An air cylinder tilts a frame. Each of its two ends is held in a fork by a removable pin, and one design serves both.

- Fork: two cheeks, each 20 mm thick, 26 mm apart, with 16 mm holes.
- The cylinder's eye fills the gap between the cheeks and also has a 16 mm hole.
- One of the pins goes in sideways through a 25 mm hole in a neighbouring tube, so all of it must pass there.
- The far end is secured by an E-clip to DIN 6799, size 12, which is 1.3 mm thick.
- Pull: 2.83 kN. The eye turns by up to 76 degrees each way, every cycle.
- Number per year: 120.

At 15.95 mm the shank slides into the 16 mm holes by hand. The pull shears it in two places at only 7 MPa, and bending between the cheeks adds at most about 60 MPa, so plain C45 needs no hardening for strength.

For wear it does. The eye presses on the pin with up to 7 MPa and rubs about 21 mm along its surface in every cycle. A soft, dry pin would score and work loose. So the shank is induction hardened to at least 55 HRC, 1 mm deep, over the first 60 mm from the head, which takes in the whole eye and leaves the groove soft. The pin goes in greased, and is greased again at each service.

A head of 22 × 3 mm stops it on one side and still passes the 25 mm access hole. On the other side is a groove 12 mm in diameter and 1.35 mm wide. It starts 66.3 mm from the head, 0.3 mm beyond the outside of the fork, so the clip snaps in without being squeezed. No axial force comes from the cylinder, so a clip is enough and the pin can be drawn for service.

The part is turned from bar and parted off, then the shank is hardened and polished clean of scale. A 1 mm chamfer on the leading end helps it find the eye.

The model, in CadQuery:

```python
"""Cylinder pin."""

import cadquery as cq

LEAD_IN = 0.5
CRANK_X = 13
CRANK_T = 20
PIN_D = 16
PIN_PLAY = 0.05
PIN_HEAD = 22
PIN_GROOVE = 12
CLIP_T = 1.3
PIN_GRIP = 2 * (CRANK_X + CRANK_T) + 0.3

r, groove, end = (PIN_D - PIN_PLAY) / 2, -PIN_GRIP - CLIP_T - 0.05, -PIN_GRIP - 5

# shank induction hardened to 55 HRC, 1 deep, over 60 from the head; the groove stays soft
result = (
    cq.Workplane("XZ")
    .polyline([(0, 3), (PIN_HEAD / 2 - LEAD_IN, 3), (PIN_HEAD / 2, 3 - LEAD_IN), (PIN_HEAD / 2, 0), (r, 0), (r, -PIN_GRIP), (PIN_GROOVE / 2, -PIN_GRIP),
               (PIN_GROOVE / 2, groove), (r, groove), (r, end + 1), (r - 1, end), (0, end)])
    .close()
    .revolve(360, (0, 0, 0), (0, 1, 0))
)
```
